- Lies between a gearbox's two shift rails and stops both from being in gear at once.
- Rails: 11.96 mm across, parallel, axes 44 mm apart. Each slides 9.5 mm either way from neutral.
- In neutral each rail turns a round groove toward this part: 4 mm radius in section, its bottom 4.5 mm from the rail's axis.
- It slides in an 8.2 mm cross bore that joins the rails at right angles.
- With one rail in gear, the other may move less than 1 mm.
- A driver's shove can put 860 N along the locked rail.
- Greased, in splash oil at 100 °C.
- Quantity: 1,500 a year.

The length decides everything. The rails' facing surfaces are 44 - 11.96 = 32.0 mm apart, and the groove bottoms 35.0 mm. A plunger 33.0 mm long is free in neutral, yet with one rail moved it stands about 1 mm deep in the other's groove. Both rails can never be in gear together.

It is 8 mm across, with ends of 4 mm radius to match the grooves, so a moving rail cams it aside smoothly. The locked rail moves about 0.4 mm before its groove's edge meets the round end. Small flats, 1.8 mm across, bear on the moved rail over a short line and not at a point.

The 860 N arrives on small contacts, so the material is bearing steel 100Cr6, turned, hardened to 60 HRC and ground. Both ends are alike, so it cannot go in the wrong way round.

The part in CadQuery (millimetres):

```python
"""Interlock plunger."""

import math

import cadquery as cq

PLUNGER_D = 8
PLUNGER_L = 33.2
PLUNGER_FLAT = 0.1

r = PLUNGER_D / 2
z_flat = PLUNGER_L / 2 - PLUNGER_FLAT
z_round = PLUNGER_L / 2 - r  # centre of the round end
r_flat = math.sqrt(r**2 - (z_flat - z_round) ** 2)
r_mid = r * math.sqrt(0.5)

plunger = (
    cq.Workplane("XZ")
    .moveTo(0, -z_flat)
    .lineTo(r_flat, -z_flat)
    .threePointArc((r_mid, -z_round - r_mid), (r, -z_round))
    .lineTo(r, z_round)
    .threePointArc((r_mid, z_round + r_mid), (r_flat, z_flat))
    .lineTo(0, z_flat)
    .close()
    .revolve(360, (0, 0, 0), (0, 1, 0))
)

result = plunger
```
